Each arm of a dancing toy is rocked by a link from a crank in the trunk. With the middle of the crank's eccentric as datum (13.6 mm diameter, 3.2 mm wide), the lever's pin has a diameter of 4.6 mm and stands 38.8 mm away and 18.65 mm further outboard. Eccentric and pin are acetal. A flange of the crank, 20 mm in diameter and concentric with the eccentric, stands 1.6 to 2.8 mm outboard. On one side of the toy a motor housing stands next to the upper part of the path and reaches 9.9 mm outboard; the same link should serve both sides. It pushes and pulls at 65 strokes a minute, with 14 N at most, because the lever slips above that. 400,000 are needed a year.

The two pins lie in different planes, so the link has to step sideways by 18.65 mm, and most of the step should come before the motor. It lies about 11 to 27 mm from the middle of the large eye, so it starts just beyond the crank's flange. Above the step the shank runs straight in the plane of the lever's pin, well outboard of the housing.

The sideways offset sets the section. 14 N × 18.65 mm = 261 N mm; even if one end took it all, a shank 4.5 mm wide and 2.7 mm thick would see 261/5.47 = 48 MPa. Acetal stands about 65 MPa, and it runs on both pins without bushes. They are acetal too, a pair that wears faster than acetal on steel, so both eyes need a little grease.

The eyes have 0.24 mm of play on the diameter, with rims of about 2.3 and 1.8 mm. The link is injection moulded flat, with a parting face that follows the step, so it needs no slides and one mould makes both sides.

The part in CadQuery (millimetres):

```python
"""Arm link. y runs from the large eye to the small one, z points outboard; the middle of the eccentric lies at z = 15."""

import math
import cadquery as cq

SHOULDER_Z = 122
CRANK_Z = 82
ARM_THROW = 3
ECCENTRIC_R = 6.8
ECCENTRIC = (13.4, 16.6)
LINK_W, LINK_T, LINK_JOG, LINK_EYE_X, LINK_PIN_R = 4.5, 2.7, (10.6, 26.5), 33.65, 2.3
ARM_SWING = 17


def cos(angle):
    return math.cos(math.radians(angle))


def tan(angle):
    return math.tan(math.radians(angle))


def link_lean():
    """The angle of the arm link to the upright, at both ends of the arm's swing."""
    return math.degrees(math.asin(ARM_THROW / tan(ARM_SWING) / (SHOULDER_Z - CRANK_Z)))


def link_length():
    return (SHOULDER_Z - CRANK_Z) * cos(link_lean())


def link_side(below, over):
    """The arm link seen from its edge, from below to over its middle: it steps out past the motor."""
    inner, path = sum(ECCENTRIC) / 2, [(-25, 0), (LINK_JOG[0], 0), (LINK_JOG[1], 1), (60, 1)]

    def edge(dz):
        shift = math.copysign(min(abs(dz), 1.4), dz) * 0.8
        return [
            (y - (shift if 0 < k < 3 else 0) + (1.1 if k == 1 else 0), inner + (LINK_EYE_X - inner) * t + dz)
            for k, (y, t) in enumerate(path)
        ]

    return cq.Workplane("YZ").polyline(edge(over) + edge(below)[::-1]).close().extrude(30, both=True)


height = LINK_EYE_X + LINK_T
small_eye = cq.Workplane("XY", origin=(0, link_length(), 0))

link = (
    cq.Workplane("XY")
    .circle(ECCENTRIC_R + 2.4)
    .extrude(height)
    .union(small_eye.circle(LINK_PIN_R + 1.9).extrude(height))
    .union(cq.Workplane("XY").box(LINK_W, link_length(), height, centered=(True, False, False)))
    .edges("|Z")
    .filter(lambda e: abs(abs(e.Center().x) - LINK_W / 2) < 0.01)
    .fillet(3)
    .cut(cq.Workplane("XY").circle(ECCENTRIC_R + 0.12).extrude(height))
    .cut(small_eye.circle(LINK_PIN_R + 0.12).extrude(height))
    .intersect(link_side(-LINK_T / 2, LINK_T / 2))
)

result = link
```
